- Drives a rotary table's wheel and is driven by a belt pulley. Datum: z along the shaft, 0 at the middle of the mesh.
- Wheel: 40 teeth, normal module 0.6, 20°, right-handed at 11.5°, axis 15 mm away, pitch diameter 24.5, shifted −0.41; one turn per 20 of the shaft.
- Bearings: 8 x 16 x 5 from z = −26; two 5 x 13 x 4 with a 0.5 spacer, z = 16 to 24.5. A nut with an M5 thread 9.3 deep clamps those inner rings.
- Pulley: bore 8, z = −39 to −26, M3 set screw at z = −29.
- A screwdriver turns the shaft through a 9 mm hole in a cover whose outer face is at z = −41.9.
- It goes in from the pulley end through a 15 mm bore.
- Loads: 18 N thrust, 0.022 N m, 1,400 rpm, in grease.
- 1,500 a year.

A ratio of 20 with 40 teeth means two starts. An 11.5° lead then gives a pitch diameter of 2 × 0.6/sin 11.5° = 6 mm, so the worm is cut straight into the shaft: 7.2 mm over the thread, 11 mm long.

The flanks slide all the time, which calls for a hard surface. The shaft is turned in 420 stainless, the thread chased, induction hardened and polished; crest and journals are ground. Bending is mild: even 20 N across the middle of the 42 mm between bearings gives 20 × 42/4 = 210 N mm, or 25 MPa at the 4.4 mm neck.

The pulley end is 8 mm throughout. It carries the bearing against a 9.6 mm collar, then the pulley with a flat for its screw, and ends flush with the cover in a slot 1 mm wide. Nothing is wider than the bore it passes.

At the other end, the 5 mm journal stops at z = 24, half a millimetre inside the last bearing. The nut therefore seats on the ring and not on the shaft.

The model, in build123d:

```python
"""Worm shaft."""

from math import asin, cos, degrees, pi, radians, tan
from build123d import *

SLIP = 0.02  # taken off a shaft that slides into its seat
WORM_PRESS = 0.005
RELIEF_W, RELIEF_DEEP = 0.8, 0.2  # grinding relief at a bearing shoulder
FLOATING_BEARING = (8, 16, 5, 10.6)  # 688
FIXED_BEARING = (5, 13, 4, 7.6)  # 695, two face to face
FLOATING_BEARING_X, FIXED_BEARING_X = -26, 16  # near faces
SPACER_T = 0.5
FLOATING_BEARING_END = FLOATING_BEARING_X + FLOATING_BEARING[2]
FIXED_PAIR_X = (FIXED_BEARING_X, FIXED_BEARING_X + FIXED_BEARING[2] + SPACER_T)
FIXED_BEARING_END = FIXED_PAIR_X[1] + FIXED_BEARING[2]
BODY_NEAR = -40
PLATE_T = 1.9
MODULE, WHEEL_TEETH, STARTS, PRESSURE_ANGLE = 0.6, 40, 2, 20
WORM_PITCH_D = 6
LEAD_ANGLE = degrees(asin(STARTS * MODULE / WORM_PITCH_D))
WORM_TIP_D, WORM_ROOT_D = WORM_PITCH_D + 2 * MODULE, WORM_PITCH_D - 2.5 * MODULE
WHEEL_PITCH_D = MODULE * WHEEL_TEETH / cos(radians(LEAD_ANGLE))
WORM_PITCH = pi * WHEEL_PITCH_D / WHEEL_TEETH
WORM_LEAD = STARTS * WORM_PITCH
FLANK_SLOPE = tan(radians(PRESSURE_ANGLE)) / cos(radians(LEAD_ANGLE))  # in a plane through the worm's axis
WORM_GAP = WORM_PITCH / 2 - 2.5 * MODULE * FLANK_SLOPE  # width of the thread's root
WORM_L, WORM_NECK_D, WORM_RUN_IN, WORM_RUN_OUT, WORM_COLLAR_D, WORM_SHOULDER_D = 11, 4.4, 6, 4, 9.6, 7
WORM_STUD, WORM_STUD_L, STUD_RELIEF_D, STUD_RELIEF_W = 5, 8, 3.8, 1.6
WORM_FLAT_L, FLAT_DEEP, CENTRE_DEEP = 5, 0.5, 1.4
OVERRIDE_D, OVERRIDE_CHAMFER, OVERRIDE_SLOT_W, OVERRIDE_SLOT_DEEP = 8, 0.5, 1, 1.2
JOURNAL_SHORT = 0.5  # the journal ends inside the second 695, so that the nut seats on its ring
WORM_NEAR, JOURNAL_END, WORM_FAR = BODY_NEAR - PLATE_T, FIXED_BEARING_END - JOURNAL_SHORT, FIXED_BEARING_END + WORM_STUD_L
WORM_PULLEY_L = 13
PULLEY_X = FLOATING_BEARING_X - WORM_PULLEY_L  # the pulley stops on the 688's inner ring
WORM_SET_AT = 10
ON_BASE = (Align.CENTER, Align.CENTER, Align.MIN)


def chamfered(corners):
    """The (diameter, z) points of a closed half section, from corners (diameter, z) or (diameter, z, chamfer)."""
    points = []
    for before, (d, z, *size), after in zip([corners[-1], *corners], corners, [*corners[1:], corners[0]]):
        for other in (before, after) if size else ():
            way = Vector((other[0] - d) / 2, other[1] - z).normalized() * size[0]
            points.append((d + 2 * way.X, z + way.Y))
        if not size:
            points.append((d, z))
    return points


def half_section(corners):
    """The sketch that a turned piece is revolved from."""
    with BuildSketch(Plane.XZ) as section:
        with BuildLine():
            Polyline([(d / 2, z) for d, z in chamfered(corners)], close=True)
        make_face()
    return section.sketch


def near_face(x, y=0, z=0):
    return Plane((x, y, z), x_dir=(0, -1, 0), z_dir=(-1, 0, 0))


def worm_section():
    """z = 0 is the middle of the mesh."""
    near, far, stud = FLOATING_BEARING[0], FIXED_BEARING[0], JOURNAL_END
    tight, ramp = near + WORM_PRESS, (WORM_TIP_D - WORM_NECK_D) / 2
    return [(0, WORM_NEAR), (OVERRIDE_D - SLIP, WORM_NEAR, OVERRIDE_CHAMFER), (OVERRIDE_D - SLIP, FLOATING_BEARING_X), (tight, FLOATING_BEARING_X),
            (tight, FLOATING_BEARING_END - RELIEF_W), (near - 2 * RELIEF_DEEP, FLOATING_BEARING_END - RELIEF_W), (near - 2 * RELIEF_DEEP, FLOATING_BEARING_END),
            (WORM_COLLAR_D, FLOATING_BEARING_END), (WORM_COLLAR_D, -WORM_L / 2 - WORM_RUN_OUT), (WORM_NECK_D, -WORM_L / 2 - WORM_RUN_OUT),
            (WORM_NECK_D, -WORM_L / 2), (WORM_TIP_D, -WORM_L / 2 + ramp), (WORM_TIP_D, WORM_L / 2 - ramp), (WORM_NECK_D, WORM_L / 2),
            (WORM_NECK_D, WORM_L / 2 + WORM_RUN_IN), (WORM_SHOULDER_D, WORM_L / 2 + WORM_RUN_IN), (WORM_SHOULDER_D, FIXED_BEARING_X),
            (far - 2 * RELIEF_DEEP, FIXED_BEARING_X), (far - 2 * RELIEF_DEEP, FIXED_BEARING_X + RELIEF_W), (far, FIXED_BEARING_X + RELIEF_W), (far, stud),
            (STUD_RELIEF_D, stud), (STUD_RELIEF_D, stud + STUD_RELIEF_W), (WORM_STUD, stud + STUD_RELIEF_W),
            (WORM_STUD, WORM_FAR, 0.5), (2 * CENTRE_DEEP * tan(pi / 6), WORM_FAR), (0, WORM_FAR - CENTRE_DEEP)]


def worm_groove():
    """One turn of the worm's thread gap."""
    root, crest = WORM_ROOT_D / 2, WORM_TIP_D / 2 + 0.1
    mouth = WORM_GAP / 2 + (crest - root) * FLANK_SLOPE
    with BuildPart() as groove:
        with BuildLine() as path:
            Helix(WORM_LEAD, WORM_LEAD, WORM_PITCH_D / 2)
        with BuildSketch(Plane.XZ):
            Polygon((root, -WORM_GAP / 2), (crest, -mouth), (crest, mouth), (root, WORM_GAP / 2), align=None)
        sweep(path=path.line, is_frenet=True)
    return groove.part


gaps = int(WORM_L / 2 / WORM_PITCH) + 1
with BuildPart() as worm:
    revolve(half_section(worm_section()), Axis.Z)
    turn = worm_groove()
    for k in range(-gaps - STARTS, gaps):
        with Locations((0, 0, (k + 0.5) * WORM_PITCH)):
            add(turn, mode=Mode.SUBTRACT)
    with Locations((0, 0, WORM_NEAR)):
        Box(OVERRIDE_SLOT_W, 2 * OVERRIDE_D, OVERRIDE_SLOT_DEEP, align=ON_BASE, mode=Mode.SUBTRACT)
    with Locations(near_face(FLAT_DEEP - OVERRIDE_D / 2, 0, PULLEY_X + WORM_SET_AT)):
        Box(OVERRIDE_D, WORM_FLAT_L, FLAT_DEEP, align=ON_BASE, mode=Mode.SUBTRACT)

result = worm.part
```
